In a 52 mm bore this piston moves a magnet head 25 mm to and fro on 3 to 6 bar, with up to 1,274 N, at 5 to 70 °C; 1,200 a year. Measured back from its face against the head's shim (0.2 to 0.8 mm thick), a metal stop from 47.6 to 51.6 mm diameter meets it at 4.65 mm and a rubber one, 30 mm across, at 14.45 mm, while the head has a 16 mm centring seat 2.1 mm deep and pulls with up to 465 N on an M5 screw whose tip lies at 5.2 to 5.8 mm. It also carries a 47 × 2.5 mm seal, two guide bands 2.4 mm wide and 1.55 mm thick, a rubber ring 49.4 × 40.2 × 1.5 mm for the front landing, and a brittle 44 × 36 × 4 mm ring magnet whose rear face lies at 18.95 mm.

Seal and band grooves, pilot and thread must share one axis, so they are turned in one chucking, from 6061-T6 bar. Aluminium keeps the moving mass low and leaves the magnets' field alone.

The body is 51.6 mm across, so only the bands and the seal touch the bore. The bands sit on both sides of the seal, 10.7 mm apart over their outer edges, because the head overhangs in front. The seal's groove leaves 2.2 mm for the 2.5 mm cord, a 12% squeeze.

A 1 mm metal rim takes the front stop. Inside it the rubber lies 1.3 mm deep and stands 0.2 mm proud, so it lands first and is never squeezed further.

The ring magnet's seat is 44.2 mm wide. The magnet rests on a narrow ledge over a step 42 mm across and 0.5 mm deep, which holds a flexible bond, since aluminium grows more than the magnet. The M5 hole is blind, so no air crosses.

The part in CadQuery (millimetres):

```python
"""Piston. Its face against the head's shim is z = 0, and z points to the rear. The screw's hole is blind, so no air crosses the piston"""

import math
import cadquery as cq

PLATE = 14.5
EDGE = 0.5
LEAD = 0.3  # lead-in on the pilot, the ring magnet's seat and the rear edge
SPIGOT_H = 2  # the front plate's; its end is the front stop
M5 = (5, 0.8, 4.2, 5.8)
TAP_LEAD = 2.5  # pitches that the tap goes past the full thread
RUN_OUT = 1.6  # pitches of plain hole under a blind thread
POINT = 118  # drill point
BOSS_H = 8.5
WALL = 1.6  # pressure wall and magnetic gap: 0 to 67 MPa at each 6 bar release, 1.5 times safe in fatigue
BORE = 52  # honed to Ra 0.2; H8 after hard anodising
PISTON_GROOVE = (3.2, 2.2)  # 12% squeeze, as it moves
STROKE = 25
PISTON_D = 51.6
PISTON_L = 14.5
END_LANDS = (2.6, 1.1)  # before the front band and behind the rear one
STOP_RIM = 1  # round the front damper; it lands on the front plate's spigot with 12 MPa at most
NECK_D = 40
PILOT_D = 16
PILOT_H = 2.2
PILOT_PLAY = 0.05
BAND_W = 2.5  # groove of a guide band
BAND_ROOT = 48.86
YOKE_THREAD = 8.5  # full thread
SHIM_T = 0.5  # picked to set the magnet's gap
MAGNET_H = 12
MAGNET_GAP = 0.2  # to the wall with the piston's rim on its stop, at any pressure; shimmed within 0.05
YOKE_H = 6
GLUE = 0.05  # bond line
DAMPER_T = 1.5
DAMPER_PROUD = 0.2  # the front one, over the piston's rim: 250 N press it flush, and it is squeezed no further
LATCH = (36, 44)  # of the ring magnet and its keeper
LATCH_H = 4
LATCH_PLAY = 0.2
LATCH_SINK = 0.2
LATCH_BED = (42, 0.5)  # step under the ring magnet: its flexible bond line lets the warm piston grow under the brittle ring
TUBE_AT = BOSS_H + PLATE
MAGNET_AT = WALL + MAGNET_GAP + STROKE
YOKE_AT = MAGNET_AT + MAGNET_H + GLUE
SHIM_AT = YOKE_AT + YOKE_H
PISTON_AT = SHIM_AT + SHIM_T
SHOULDER_AT = TUBE_AT + SPIGOT_H + STROKE
NECK = SHOULDER_AT - PISTON_AT
SEAL_ROOT = BORE - 2 * PISTON_GROOVE[1]
BAND_MIDS = (NECK + END_LANDS[0] + BAND_W / 2, NECK + PISTON_L - END_LANDS[1] - BAND_W / 2)
SEAL_MID = sum(BAND_MIDS) / 2
PISTON_GROOVES = [  # root diameter, middle, width
    (BAND_ROOT, BAND_MIDS[0], BAND_W),
    (SEAL_ROOT, SEAL_MID, PISTON_GROOVE[0]),
    (BAND_ROOT, BAND_MIDS[1], BAND_W),
]
DAMPER_GROOVE = (NECK_D, PISTON_D - 2 * STOP_RIM)
DAMPER_SEAT = DAMPER_T - DAMPER_PROUD
LATCH_SEAT = (LATCH[1] + LATCH_PLAY, LATCH_H + LATCH_SINK)


def tap_depth(thread, full):
    """How far the tap's tip goes, for that length of full thread."""
    return round(full + TAP_LEAD * thread[1], 1)


def drill_depth(thread, full):
    """Full-diameter depth of the tap drill under a blind thread."""
    return round(tap_depth(thread, full) + RUN_OUT * thread[1], 1)


def point_length(d, angle=POINT):
    return d / 2 / math.tan(math.radians(angle / 2))


def turned(points):
    """A solid of revolution about z through (radius, z) points."""
    return cq.Workplane("XZ").polyline(points).close().revolve(360, (0, 0, 0), (0, 1, 0))


def stepped_hole(d, depth, core, core_depth, mouth):
    """A countersunk blind hole from z = 0 down, which ends in its pilot drill."""
    tip = core_depth + point_length(core)
    return turned([(0, 0), (mouth / 2, 0), (d / 2, (d - mouth) / 2), (d / 2, -depth), (core / 2, -depth), (core / 2, -core_depth), (0, -tip)])


def tapped_hole(thread, full):
    return stepped_hole(thread[0], tap_depth(thread, full), thread[2], drill_depth(thread, full), thread[3])


def recess(d, depth):
    """A flat-bottomed seat from z = 0 down, with a lead-in."""
    return turned([(0, 0), (d / 2 + LEAD, 0), (d / 2, -LEAD), (d / 2, -depth), (0, -depth)])


def ring(inner, outer, bottom, height):
    """A plain ring between two diameters, from z = bottom up."""
    return cq.Workplane("XY", origin=(0, 0, bottom)).circle(outer / 2).circle(inner / 2).extrude(height)


def piston_outline():
    """(radius, z) from the pilot's face to the rear face, without the grooves."""
    pilot, neck, outer, end = (PILOT_D - PILOT_PLAY) / 2, NECK_D / 2, PISTON_D / 2, NECK + PISTON_L
    return [(pilot - LEAD, -PILOT_H), (pilot, LEAD - PILOT_H), (pilot, 0), (neck - EDGE, 0), (neck, EDGE), (neck, NECK),
            (outer, NECK), (outer, end - LEAD), (outer - LEAD, end)]


end = NECK + PISTON_L
piston = turned([(0, -PILOT_H), *piston_outline(), (0, end)])
for root, middle, width in PISTON_GROOVES:
    piston = piston.cut(ring(root, BORE, middle - width / 2, width))

thread = tapped_hole(M5, YOKE_THREAD).rotate((0, 0, 0), (1, 0, 0), 180).translate((0, 0, -PILOT_H))
seat = recess(*LATCH_SEAT).translate((0, 0, end))
bed = cq.Workplane("XY", origin=(0, 0, end - LATCH_SEAT[1])).circle(LATCH_BED[0] / 2).extrude(-LATCH_BED[1])

result = piston.cut(ring(*DAMPER_GROOVE, NECK, DAMPER_SEAT)).cut(thread).cut(seat).cut(bed)
```
